- Frame for the touch display in a robot's tilted head. Guests see it at close range and press on the glass.
- Datum: the middle of the glass's front face; depths run backward from it.
- Glass: 289 × 171 mm with round corners, 2 mm thick, reaching almost to the head's edge. It is bonded in from the front.
- Display panel: 236 × 143 mm, centred behind the glass, from 2 to 7 mm deep.
- Behind: a shell with an outline of 300 × 182 mm and 42 mm corners. It meets this part at 15 mm depth.
- The shell has four screw seats at (±134, ±36), 18 mm deep. Drivers reach them only from behind.
- Wiped daily with cleaner.
- 1,000 a year.

The front has to show glass and a thin rim, with no screws. A moulded ABS frame, white and with walls of 2.5 mm, does this in one piece.

The glass drops into a recess 2.1 mm deep, which leaves 0.1 mm for the bond and sets it flush. Under it runs a ledge, about 25 mm wide at the sides, 10 to 13 mm at top and bottom and 7 mm at the window's corners, so a press near the edge is carried all round. The ledge's window, 239 × 146 mm, clears the display panel by 1.5 mm on each side.

The outline matches the shell at the joint and leans slightly inward toward the front, for draft.

Four bosses reach back 3 mm past the joint, to the shell's seats at 18 mm. Their cored holes take 3.5 mm tapping screws from behind and stay blind, so the face isn't pierced.

The part in CadQuery (millimetres):

```python
"""Head bezel."""

import math
import cadquery as cq

THIN_WALL = 2.5
GLUE = 0.1
SIDES = (-1, 1)
HEAD_PLAN = (150, 91, 105, 46, 42)
BEZEL_DEPTH = 15
HEAD_RIM = 5
PILOT = 2.8
both = lambda *spots: [(s * x, y) for x, y in spots for s in SIDES]
BEZEL_SCREWS = both((134, -36), (134, 36))
BEZEL_MEET = 18
GLASS_T = 2
LCD = (236, 143, 5)


def slope(degrees):
    return math.tan(math.radians(degrees))


def bulge(half, sag):
    """How far a side's centre of curvature lies from the corner's."""
    return (half**2 + sag**2) / (2 * sag)


def centres(plan):
    """The centres of a plan's +x side and of its +y end."""
    w, l, cx, cy, r = plan
    return cq.Vector(w - r - bulge(cy, w - cx - r), 0), cq.Vector(0, l - r - bulge(cx, l - cy - r))


def outline(plan, z, inset=0):
    """A plan as a wire at height z: four flat arcs and four corners, all tangent."""
    w, l, cx, cy, r = plan
    corner = cq.Vector(cx, cy)
    ways = [(corner - centre).normalized() for centre in centres(plan)]
    a, m, b = (corner + way.normalized() * (r - inset) for way in (ways[0], ways[0] + ways[1], ways[1]))
    at = lambda p, sx, sy: (p.x * sx, p.y * sy)
    ring = [at(a, 1, -1), (w - inset, 0), at(a, 1, 1), at(m, 1, 1), at(b, 1, 1), (0, l - inset), at(b, -1, 1), at(m, -1, 1),
            at(a, -1, 1), (inset - w, 0), at(a, -1, -1), at(m, -1, -1), at(b, -1, -1), (0, inset - l), at(b, 1, -1), at(m, 1, -1), at(a, 1, -1)]
    ring = [cq.Vector(x, y, z) for x, y in ring]
    return cq.Wire.assembleEdges([cq.Edge.makeThreePointArc(*ring[k:k + 3]) for k in range(0, 16, 2)])


def stack(plan, rows):
    """A plan lofted through rows of height and inset."""
    return cq.Workplane(obj=cq.Solid.makeLoft([outline(plan, z, inset) for z, inset in rows], True))


def bezel_room(t):
    """The room inside the rim, t under its skin, open below and rounded under the ledge."""
    k = 0.4 / (BEZEL_DEPTH - GLASS_T - GLUE)
    heights = (-BEZEL_DEPTH - t, -GLASS_T - GLUE - t)
    rows = [(z, k * (z + BEZEL_DEPTH) + t * math.hypot(1, k)) for z in heights]
    return stack(HEAD_PLAN, rows).faces(">Z").edges().fillet(t / 2)


def rods(d, length, draft):
    """Round bars at the bezel's screws, up from their tips; with draft they narrow."""
    rod = cq.Solid.makeCone(d / 2, d / 2 - length * slope(draft), length)
    return (
        cq.Workplane("XY", origin=(0, 0, -BEZEL_MEET))
        .pushPoints(BEZEL_SCREWS)
        .eachpoint(lambda loc: rod.moved(loc), True)
    )


def make_head_bezel():
    length = BEZEL_MEET - GLASS_T - THIN_WALL + 0.8
    window = (
        cq.Workplane("XY")
        .rect(LCD[0] + 3, LCD[1] + 3)
        .extrude(-BEZEL_DEPTH)
        .edges("|Z")
        .fillet(2)
    )
    return (
        stack(HEAD_PLAN, [(-BEZEL_DEPTH, 0), (-GLASS_T - GLUE, 0.4), (0, 1.3)])
        .cut(stack(HEAD_PLAN, [(-GLASS_T - GLUE, HEAD_RIM), (1, HEAD_RIM - 0.1)]))
        .cut(bezel_room(THIN_WALL))
        .union(rods(2.6 * PILOT, length, -1))
        .cut(rods(PILOT + 0.1, length - 1.2, 0.6))
        .cut(window)
    )


result = make_head_bezel()
```
